Between a 4,700 rpm motor and a sweeping brush that should turn at about 150 rpm sits this double gear, in the greased gearbox of a robot vacuum cleaner. It spins on a fixed 2 mm steel pin, 16.5 mm from the motor and 16.5 mm from the brush axis; the motor carries a 10-tooth pinion (module 0.5, 20°, shift +0.3) and the brush a 56-tooth gear (shift -0.3), 3 mm wide at the far end of the room, which offers 6.7 mm of height. A jammed brush loads the slow mesh with 4.3 N, and 200,000 gears are needed a year.

The total ratio is about 31, which two equal stages of 56:10 give. The part is therefore a 56-tooth wheel with a 10-tooth pinion on it, both of module 0.5, and both centre distances come out at 16.5 mm.

Ten teeth are few. A profile shift of +0.3 thickens their roots and leaves almost 1 mm of wall over the bore. The wheel takes -0.3 in return.

The wheel is 2.5 mm wide and carries the light load of the fast stage. The pinion is 4 mm long, and 2.8 mm of it meets the brush gear. With a form factor of 0.3 the stress is 4.3 / (2.8 x 0.5 x 0.3) = 10 MPa.

Moulded acetal suits this and slides well on steel, so the 2.1 mm bore runs on the pin without a bush. At 6.5 mm in total length it keeps 0.2 mm of end play.

The part in FreeCAD (millimetres):

```python
"""Side gear."""

from math import acos, atan2, cos, pi, radians, sin, sqrt, tan

import FreeCAD as App
import Part
from FreeCAD import Vector

DECK = 35.5
SIDE_PINION, SIDE_GEAR = (0.5, 10, 0.3, 20), (0.5, 56, -0.3, 20)
SIDE_FACE = 2.5
ROOT_FILLET = 0.3
BACKLASH = 0.08
PIN_D = 2
SIDE_FLOOR = 28


def polar(r, angle):
    return Vector(r * cos(angle), r * sin(angle), 0)


def holes(points, z0, z1, d):
    """Straight holes, formed by core pins."""
    return [Part.makeCylinder(d / 2, z1 - z0, Vector(x, y, z0)) for x, y in points]


def teeth(gear, gap_first=False):
    """An involute gear's outline, with a tooth on +x, or a gap."""
    module, count, shift, pressure_angle = gear
    angle, pitch = radians(pressure_angle), module * count / 2
    base, root, tip = pitch * cos(angle), pitch - (1.25 - shift) * module, pitch + (0.95 + shift) * module
    thick = (module * (pi / 2 + 2 * shift * tan(angle)) - BACKLASH / 2) / (2 * pitch) + tan(angle) - angle

    def flank(r):
        roll = acos(min(base / r, 1))
        return polar(r, thick - tan(roll) + roll)

    fillet = ROOT_FILLET * module
    reach = root + fillet  # radius to the centres of the root fillets
    radial = base > reach
    start = base if radial else root - 0.02
    low, middle, top = [flank(r) for r in (start, (start + 2 * tip) / 3, tip)]

    # One side of the tooth, from the root to the tip
    if radial:  # radial under the base circle
        along = Vector(start, low.y, 0).normalize()
        across = Vector(-along.y, along.x, 0)
        away = low.dot(across) + fillet
        centre = across * away + along * sqrt(reach**2 - away**2)
        touch = centre - across * fillet
        side = [Part.LineSegment(touch, low).toShape()]
    else:
        circle = Part.Circle(low, middle, top)
        hub, radius = circle.Center, circle.Radius
        swing = acos((reach**2 + hub.Length**2 - (radius + fillet) ** 2) / (2 * reach * hub.Length))
        centre = polar(reach, atan2(hub.y, hub.x) + swing)
        touch = hub + (centre - hub) * (radius / (radius + fillet))
        low = touch
        side = []
    bottom = centre * (root / reach)
    bend = centre + (bottom + touch - centre * 2).normalize() * fillet
    side = [Part.Arc(bottom, bend, touch).toShape()] + side + [Part.Arc(low, middle, top).toShape()]

    # The whole tooth and the gap after it
    tooth = [edge.mirror(Vector(), Vector(0, 1, 0)) for edge in side]
    tooth.append(Part.LineSegment(Vector(top.x, -top.y, 0), top).toShape())
    tooth += reversed(side)
    gap_end = polar(root, 2 * pi / count - atan2(bottom.y, bottom.x))
    tooth.append(Part.Arc(bottom, polar(root, pi / count), gap_end).toShape())

    first = 180 / count * gap_first
    edges = [
        edge.rotated(Vector(), Vector(0, 0, 1), first + 360 / count * i)
        for i in range(count)
        for edge in tooth
    ]
    return Part.Face(Part.Wire(edges))


wheel = SIDE_GEAR
pinion = SIDE_PINION
face = SIDE_FACE
long = DECK - SIDE_FLOOR - 1

gear = teeth(wheel, True).extrude(Vector(0, 0, face))
gear = gear.fuse(teeth(pinion).translated(Vector(0, 0, face)).extrude(Vector(0, 0, long - face)))
gear = gear.removeSplitter()
gear = gear.cut(holes([(0, 0)], 0, long, PIN_D + 0.1))

result = gear
Part.show(result)
```
